At heel strike a prosthetic foot should sink 7 to 12 mm under 890 N on a 10° slope, and this cushion provides most of that. Take the heel's sole on the ankle bolt's axis as datum. The heel reaches 68 mm back and is about 68 mm wide, under a rubber skin 1.2 mm thick at the sides and 2 mm below. The stiff plastic ankle block lies 28 mm up, with a washer 28 mm wide and 4 mm thick under it; from 20 mm behind the axis its underside rises at 24°. Firmer foam of 45 Shore A fills the space round the block, and the cushion goes under it. A rubber-lined bolt passage crosses the cushion on the axis; the lining is about 23 mm across, and flares where it joins the sole. The range is −10 to 45 °C. Make 3,000 a year.

Travel needs depth. Near the back of the heel the wedge is about 33 mm thick, so 10 mm of give is 30% of it, and the foam still has some way to go before it packs solid.

The top slopes up to the rear at 18°, from 16 mm above the sole at the bolt. This puts the most soft foam where the heel lands, and leaves at least 5 mm of the firmer foam under the block, and 3 mm under the washer. The front ends in a blunt nose 26 mm ahead of the bolt and about 6 mm thick, since a feather edge would tear and glue badly.

The material is polyurethane foam of 40 Shore A and 0.25 g/cm³, poured into a two-part mould. Its outside follows the heel's form, less the skin. The hole for the lined bolt passage widens toward the sole, so that the rubber there has a broad root. The final stiffness has to be measured on samples.

The model, in FreeCAD:

```python
"""Heel wedge.

The bolt's axis is z and the toes point to -x. The ball of the foot is at z = 0, so the heel's sole lies at z = 10.
The keel is the ankle block with the leaf spring that runs forward from it, and the inner foot is the firmer foam round them.
"""

import math

import FreeCAD as App
import Part
from FreeCAD import Vector

TOP = 80  # the flat top above the ball
TOP_ROUND = 1
HEEL_HEIGHT = 10  # of the shoe that the foot is shaped for
BALL_X, HEEL_SEAT_X = -116, -16  # the sole rises from the one to the other
TOE_SPRING = 7  # the sole's rise at the toe tips
SOLE_EDGE, SOLE_FULL = (11, 16), (2.7, 4.6)  # width and fullness of the sole's edge at forefoot and heel, where 2 is an ellipse
RIBS = [
    ((70, 0, 25), (68, -1, 39), (64, 0, 50), (60, 0, 62), (57, 0, 72), (56, 0)),  # heel
    ((65, -21, 30), (64, -20, 41), (59, -18, 53), (54, -15, 63), (50, -14, 73), (49, -12)),
    ((47, -35, 34), (46, -33, 45), (40, -30, 55), (37, -27, 64), (33, -25, 73), (30, -25)),
    ((21, -35, 39), (18, -35, 47), (15, -33, 58), (12, -33, 66), (10, -34, 74), (7, -36)),
    ((-10, -31, 42), (-10, -31, 50), (-9, -32, 58), (-11, -32, 66), (-10, -34, 74), (-11, -36)),  # inner ankle
    ((-44, -32, 34), (-40, -31, 45), (-35, -29, 55), (-31, -29, 64), (-28, -29, 73), (-26, -29)),
    ((-80, -36, 17), (-75, -34, 33), (-66, -30, 45), (-55, -25, 59), (-45, -23, 70), (-39, -23)),
    ((-113, -42, 14), (-109, -40, 25), (-96, -33, 37), (-78, -26, 50), (-59, -20, 65), (-47, -18)),  # ball
    ((-148, -36, 14), (-146, -36, 24), (-128, -33, 31), (-99, -25, 41), (-68, -18, 60), (-51, -14)),
    ((-178, -39, 14), (-179, -36.5, 26), (-156, -32, 28), (-115, -23, 35), (-74, -14, 56), (-54, -9.5)),
    ((-196, -30, 14), (-195, -28.5, 35), (-166, -26, 31), (-121, -20, 32), (-77, -10, 54), (-55.5, -5.5)),  # big toe
    ((-200, -13, 14), (-198, -13, 34), (-167, -13.5, 31), (-124, -13, 29), (-79, -6, 53), (-56, -2)),
    ((-200, 0, 14), (-197, 0, 22.5), (-166, 0, 26), (-123, 0, 29), (-79, 0, 54), (-56, 1)),
    ((-198, 14, 14), (-195, 14, 23), (-163, 14, 25.5), (-121, 14, 28), (-78, 7, 54), (-55, 4.5)),
    ((-191, 28, 12), (-188, 28, 19), (-157, 29, 26.5), (-117, 28, 28), (-76, 14, 55), (-54, 7.5)),
    ((-176, 42, 10), (-172, 42, 13.5), (-143, 40.5, 23), (-107, 36, 29), (-72, 20, 55), (-52.5, 10.5)),  # little toe
    ((-130, 45.5, 12), (-128, 45.5, 21), (-115, 42, 27), (-92, 32, 31), (-63, 24, 54), (-49, 15)),
    ((-93, 46, 16), (-91, 43, 25), (-81, 39, 28), (-67, 30, 38), (-53, 23, 58), (-42, 21)),
    ((-54, 41, 20), (-52, 39, 31), (-46, 34, 40), (-39, 29, 52), (-33, 26, 66), (-28, 28)),
    ((-17, 36, 21), (-16, 35, 35), (-14, 33, 48), (-13, 32, 60), (-12, 33, 72), (-12, 35)),
    ((14, 34, 22), (13, 34, 36), (13, 33, 50), (12, 33, 62), (9, 36, 73), (8, 38)),  # outer ankle
    ((43, 31, 22), (39, 31, 38), (38, 29, 50), (35, 28, 61), (33, 27, 72), (31, 29)),
    ((64, 19, 22), (61, 19, 36), (56, 18, 49), (53, 17, 61), (50, 15, 73), (47, 14)),
]
SOLE_STEPS = 36
ARCH_STEPS = 18
TOES = [(-192.5, -22.5, 30, 17), (-192, 0.5, 15, 12), (-187, 14, 15, 12), (-177.5, 26, 14.5, 13), (-159.5, 36.5, 12, 18)]  # tip, middle, width, and length of the round end
GAP_ROOT_X = -145
SKIN, SOLE_SKIN, TOE_SKIN = 1.2, 2, 3.5  # over the body, under the sole, and where it runs into the toes
INNER_SECTORS, INNER_STEPS = [(0, 6, 18), (6, 17, 44), (17, 23, 18)], 35
INNER_ROUND = 1.5  # the edge of the inner foot's top
NOSE_X = -140  # the inner foot ends in a blunt nose, which leaves the toes solid
BORE_D = 20  # the bolt's way in from the sole
LINING_D, LINING_FLARE = 23, (8, 6)  # the skin lines that bore up to the washer, and widens into the sole: by so much, over this height
WEDGE_NOSE_X, WEDGE_Z, WEDGE_SLOPE = -26, 26, 18  # the wedge's top has this height at the bolt, and rises to the heel
PAD_BACK_X = -103  # from here to the toes the sole is solid skin, which cups the leaf's tip
DRAFT = 0.6
BUSH_Z = 38  # the block's underside is level round the bolt
WASHER_T = 4
HEAD_Z = BUSH_Z - WASHER_T  # where the bolt's head bears
TOE_X = TOES[0][0]
LEAN = math.tan(math.radians(DRAFT))


def ease(t):
    """Rises smoothly from 0 to 1."""
    t = min(max(t, 0), 1)
    return t * t * (3 - 2 * t)


def first_where(test, low, high):
    """The place between low and high from which a test holds."""
    while high - low > 1e-6:
        middle = (low + high) / 2
        low, high = (low, middle) if test(middle) else (middle, high)
    return low


def on_bow(start, corner, end, t):
    """The point at t on a bow that rounds a corner."""
    return start * (1 - t) ** 2 + corner * (2 * t * (1 - t)) + end * t**2


def spline_point(handles, t, closed=False):
    """The point at t on a cubic spline; t counts its spans."""
    n = len(handles)
    span = int(t) if closed else min(int(t), n - 4)
    knots = [k if closed else min(max(k, 0), n - 3) for k in range(span - 2, span + 4)]
    points = [tuple(handles[(span + k - closed) % n]) for k in range(4)]
    for level in range(3):
        parts = [(t - knots[k + level]) / (knots[k + 3] - knots[k + level]) for k in range(3 - level)]
        points = [[p + (q - p) * part for p, q in zip(a, b)] for a, b, part in zip(points, points[1:], parts)]
    return Vector(*points[0])


def sole_height(x):
    """Toe spring, ball, arch and heel."""
    if x < BALL_X:
        return TOE_SPRING * ((x - BALL_X) / (TOE_X - BALL_X)) ** 2
    return HEEL_HEIGHT * ease((x - BALL_X) / (HEEL_SEAT_X - BALL_X))


def rib_at(u):
    """The handles of the rib at u, which counts RIBS round the foot. It leaves the seam upright."""
    seam, *middle, rim = [spline_point([(*rib[k], TOP - TOP_ROUND)[:3] for rib in RIBS], u % len(RIBS), closed=True) for k in range(6)]
    return [seam, Vector(seam.x, seam.y, (seam.z + middle[0].z) / 2), *middle, rim]


def outward(u):
    """The level direction out of the foot, at the seam of a rib."""
    along = rib_at(u + 0.2)[0] - rib_at(u - 0.2)[0]
    return Vector(-along.y, along.x, 0).normalize()


def edge_fall(u, p, under=0):
    """How far the sole has rolled up to the seam of the rib at u; on the surface, or so far under it."""
    seam = rib_at(u)[0]
    wide = SOLE_EDGE[0] + (SOLE_EDGE[1] - SOLE_EDGE[0]) * ease((seam.x - HEEL_SEAT_X) / 70)
    full = SOLE_FULL[0] + (SOLE_FULL[1] - SOLE_FULL[0]) * ease((seam.x - GAP_ROOT_X) / 70)
    return max(1 - ((seam - p).dot(outward(u)) - under) / wide, 0) ** full


def on_to_bore(u, edge):
    """From below, the points round the sole's edge at the rib at u, and more from there to the bore."""
    edge, seam = [Vector(p.x, p.y, 0) for p in edge], rib_at(u)[0]
    mouth = Vector(seam.x / 3, seam.y, 0).normalize() * (BORE_D / 2 + 2)
    ahead = edge[-1] + (edge[-1] - edge[-2]) * (ARCH_STEPS / 3)
    return edge + [on_bow(edge[-1], ahead, mouth, k / ARCH_STEPS) for k in range(1, ARCH_STEPS + 1)]


def skin_at(x):
    """The skin's thickness. It grows from the ball toward the toes."""
    return SKIN + (TOE_SKIN - SKIN) * ease((PAD_BACK_X - x) / (PAD_BACK_X - NOSE_X))


def under_skin(u, t):
    """The point that lies the skin's thickness under the rib at u."""
    rib = rib_at(u)
    p = spline_point(rib, t)
    along = spline_point(rib_at(u + 0.2), t) - spline_point(rib_at(u - 0.2), t)
    up = spline_point(rib, t + 0.01) - p
    return p - (up.cross(along).normalize() if t else outward(u)) * skin_at(p.x)


def upper_inside(u):
    """Points under the skin, from the inner foot's rim down to the seam."""
    rim_z = TOP - SKIN - INNER_ROUND
    end = first_where(lambda t: under_skin(u, t).z > rim_z, 3, 4)
    rim, *line = [under_skin(u, end * k / INNER_STEPS) for k in range(INNER_STEPS, -1, -1)]
    return [Vector(rim.x, rim.y, rim_z), *line]


def sole_inside(u):
    """Points under the skin, from the seam down to the bore."""
    seam, skin = under_skin(u, 0), skin_at(rib_at(u)[0].x)
    out = outward(u)
    plan = on_to_bore(u, [seam - out * (SOLE_EDGE[0] * (k / SOLE_STEPS) ** 2) for k in range(SOLE_STEPS + 1)])
    line = [seam]
    for p in plan[1:]:
        z = seam.z + (sole_height(p.x) + SOLE_SKIN - seam.z) * math.sqrt(1 - edge_fall(u, p, skin))
        line.append(Vector(p.x, p.y, z))
    return line


def spline_edge(points):
    """A spline through points, with one unit of its parameter from each to the next."""
    curve = Part.BSplineCurve()
    curve.interpolate(Points=list(points), Parameters=[float(k) for k in range(len(points))])
    return curve.toShape()


def lofted(bands, sectors):
    """The solid inside bands that run round the foot, from the top down. A band gives its line of points at each rib."""
    faces, rings = [], []
    for band in bands:
        arcs = []
        for first, last, steps in sectors:
            lines = [band(first + (last - first) * k / steps) for k in range(steps + 1)]
            arcs.append([spline_edge(row) for row in zip(*lines)])
        rings.append([Part.Wire(list(ring)) for ring in zip(*arcs)])
        faces += Part.makeLoft(rings[-1], False, False, False, 8).Faces
    skin = Part.makeCompound([*faces, Part.Face(rings[0][0]), Part.Face(rings[-1][-1])])
    skin.sewShape()
    return Part.makeSolid(skin.Shells[0])


def on_wedge(x):
    """The (x, z) on the heel wedge's top."""
    return x, WEDGE_Z + x * math.tan(math.radians(WEDGE_SLOPE))


def lining_room():
    """The hole through wedge and inner foot, up to the washer. The skin lines it."""
    (wider, high), floor_z = LINING_FLARE, HEEL_HEIGHT + SOLE_SKIN / 2
    r = LINING_D / 2 + (HEAD_Z - floor_z - high) * LEAN
    flare = Part.makeCone(r + wider, r, high, Vector(0, 0, floor_z))
    bore = Part.makeCone(r, LINING_D / 2, HEAD_Z - floor_z - high, Vector(0, 0, floor_z + high))
    return flare.fuse(bore)


def heel_room():
    """All that lies under the wedge's top, behind its nose."""
    corners = [(WEDGE_NOSE_X - 2, 0), (2 * TOP, 0), on_wedge(2 * TOP), on_wedge(WEDGE_NOSE_X)]
    outline = Part.makePolygon([Vector(x, TOP, z) for x, z in corners + corners[:1]])
    return Part.Face(outline).extrude(Vector(0, -2 * TOP, 0))


def make_heel_wedge():
    """The soft foam that takes the heel strike."""
    wedge = lofted([upper_inside, sole_inside], INNER_SECTORS)
    return wedge.common(heel_room()).cut(lining_room())


result = make_heel_wedge()
Part.show(result)
```
